In each rear corner of a driverless truck a safety scanner hangs upside down and looks out about 160 mm above the floor. Design what it hangs from: 400 a year, for indoor use. The scanner is 80 x 80 mm, 95 mm high and weighs 0.8 kg. Four M5 screws on a 66 mm square come up through it and reach 5 mm beyond its mounting face. From the scanner's axis, the steel side wall's inner face is 44 mm outboard, and that wall ends 30 mm to the rear. The opening in the rear skirt ends 10 mm above the mounting face and 44 mm inboard.

A flat shelf on the side wall is enough for 0.8 kg, so this is one laser-cut S235 plate without a bend, welded along its outboard edge.

- It is 80 mm deep like the scanner and 84 mm wide, from the scanner's inboard edge to the wall.
- The wall stops 30 mm behind the axis, and the rounded front corner takes another 3 mm, so 67 of the 80 mm can be welded.
- At 6 mm thick it takes all 5 mm of the screws' reach in its own M5 threads. No nuts are needed on top.
- Its top stays 4 mm below the edge of the skirt's opening.
- The free corners are rounded to 6 mm, and those at the wall to 3 mm.

The plate is symmetrical front to back, so the same piece serves both corners.

The part in OpenSCAD (millimetres):

```openscad
// Scanner bracket.

$fn = 96;

BODY_X = 350;
WALL = 6;
INSIDE_X = BODY_X - WALL;
CORNER_X = 300;
CORNER_T = 6;
CORNER_W = 80;
CORNER_HOLES = [66, 66];
SIDES = [-1, 1];
eps = 0.01;


// A convex outline through points [u, v, corner radius], symmetric about the x axis.
module outline(left, right, width, left_radius, right_radius) {
    hull()
        for (b = SIDES) {
            translate([left + left_radius, b * (width / 2 - left_radius)])
                circle(r = left_radius);
            translate([right - right_radius, b * (width / 2 - right_radius)])
                circle(r = right_radius);
        }
}


module holes(diameter, spacing, height) {
    for (a = SIDES, b = SIDES)
        translate([a * spacing[0] / 2, b * spacing[1] / 2, -eps])
            cylinder(d = diameter, h = height + 2 * eps);
}


difference() {
    linear_extrude(CORNER_T)
        outline(-CORNER_W / 2, INSIDE_X - CORNER_X, CORNER_W, 6, 3);
    holes(5, CORNER_HOLES, CORNER_T);
}
```
